Your part stands on a moving carriage and carries one end of a gantry's bridge. The datum is the middle of the carriage top's rear edge: x across, y forward, z up.

The carriage top is 47 × 65 mm, with M4 threads at x = ±18, y = 17 and 45, and 3 mm pins at x = ±18, y = 31, standing up 3.5 mm. An upright plate, 47 mm wide, stands at z = 7 between y = 4 and 11, with a central rib back to y = 0. M4 threads in its lower end are at x = ±18, y = 7.5 and x = 0, y = 5.5. Bolted to the upright's front is a horizontal beam, y = 11 to 31, underside at z = 13.

At worst the bridge presses down with 130 N acting at y = 134, so it wants to tip forward. Dry indoor use; 800 a year.

The load acts far ahead of the upright, so the question is what it tips over. On the upright alone that is its front edge at y = 11, on average 4.2 mm from its screws: 130 N × 123 mm = 16 N m would pull on them with about 3.8 kN. I add a pad, 24 mm wide, that props the beam out to y = 31. The lever to the screws is then about 24 mm, and 13.4 N m pulls with 560 N, shared by three.

The part is milled from 6061-T6, 47 × 65 mm and 8 mm thick, with the pad rising to 13 mm. The upright stands in a 1 mm rebate. Its screws come from below, with heads sunk 4.2 mm so the foot lies flat.

The carriage screws stand clear of the pad, with their heads sunk 4.5 mm deep. One pin hole is 3 mm and locates; the other is 3.05 mm and takes up the error in the pins' distance.

CAD program (FreeCAD, mm):

```python
"""Foot."""

import math

import FreeCAD as App
import Part
from FreeCAD import Vector

CLEARANCE = {3: 3.4, 4: 4.5, 5: 5.5}
COUNTERBORE = {3: 6, 4: 8, 5: 9.5}
DRILL_POINT = 140
DOWEL_D = 3
DOWEL_IN_PLATE = 4.5
DOWEL_PAIR_D = (3.05, DOWEL_D)  # the close hole places the foot, the wider one clocks it and takes up the error in the pins' distance
DOWEL_PILOT_D, DOWEL_LEAD_IN, PAST_REAMER = 2.8, 0.3, 0.6
PROFILE_W = 40
PROFILE_H = 20
AXIS_Z = 51
CARRIAGE_W, CARRIAGE_L, CARRIAGE_H = 47, 65, 40
CARRIAGE_TOP = AXIS_Z + CARRIAGE_H / 2
FOOT_T, FOOT_REBATE, FOOT_SEAT = 8, 1, 3.5
FOOT_HOLES, FOOT_DOWELS = ([(x, y) for y in rows for x in (-18, 18)] for rows in ((17, 45), (31,)))
UPRIGHT_T = 7
RIB_LOW = 4
UPRIGHT_SEAT = 2.8
UPRIGHT_DEPTH = UPRIGHT_T + RIB_LOW
UPRIGHT_ROOTS = [(-18, 7.5), (0, 5.5), (18, 7.5)]  # screws from under the foot
X_MODULE_Z = 104
PAD_W, PAD_TOP = 24, X_MODULE_Z - PROFILE_W / 2 - CARRIAGE_TOP  # the beam stands on the pad, up to 20 ahead of the upright, and so props the bridge
UP, DOWN = Vector(0, 0, 1), Vector(0, 0, -1)


def point_length(d):
    return d / 2 / math.tan(math.radians(DRILL_POINT / 2))


def dowel_hole(x, y, d, depth, beyond):
    """What a blind reamed hole takes away, from z = 0 up; its pilot drill goes on beyond the reamer."""
    r, pilot = d / 2, DOWEL_PILOT_D / 2
    return [
        Part.makeCone(r + DOWEL_LEAD_IN, r, DOWEL_LEAD_IN, Vector(x, y, 0)),
        Part.makeCylinder(r, depth, Vector(x, y, 0)),
        Part.makeCylinder(pilot, depth + beyond, Vector(x, y, 0)),
        Part.makeCone(pilot, 0, point_length(DOWEL_PILOT_D), Vector(x, y, depth + beyond)),
    ]


def dowel_pair(places):
    """What the two holes that slip over a pair of dowels take away, from z = 0 up."""
    return [tool for (x, y), d in zip(places, DOWEL_PAIR_D) for tool in dowel_hole(x, y, d, DOWEL_IN_PLATE, PAST_REAMER)]


def screw_hole(place, direction, depth):
    """What a counterbored M4 hole through the foot takes away."""
    return [
        Part.makeCylinder(COUNTERBORE[4] / 2, depth, place, direction),
        Part.makeCylinder(CLEARANCE[4] / 2, FOOT_T + 1, place, direction),
    ]


dowels = dowel_pair(FOOT_DOWELS)
part = Part.makeBox(CARRIAGE_W, CARRIAGE_L, FOOT_T, Vector(-CARRIAGE_W / 2, 0, 0))
# the rebate is cut oversize at its open sides
part = part.cut(Part.makeBox(CARRIAGE_W + 2, UPRIGHT_DEPTH + 1, FOOT_REBATE + 1, Vector(-CARRIAGE_W / 2 - 1, -1, FOOT_T - FOOT_REBATE)))
part = part.fuse(Part.makeBox(PAD_W, PROFILE_H, PAD_TOP, Vector(-PAD_W / 2, UPRIGHT_DEPTH, 0))).removeSplitter()
for x, y in FOOT_HOLES:
    part = part.cut(screw_hole(Vector(x, y, FOOT_T), DOWN, FOOT_T - FOOT_SEAT))
part = part.cut(dowels)
for x, y in UPRIGHT_ROOTS:
    part = part.cut(screw_hole(Vector(x, y, 0), UP, FOOT_T - FOOT_REBATE - UPRIGHT_SEAT))

result = part.removeSplitter()
Part.show(result)
```
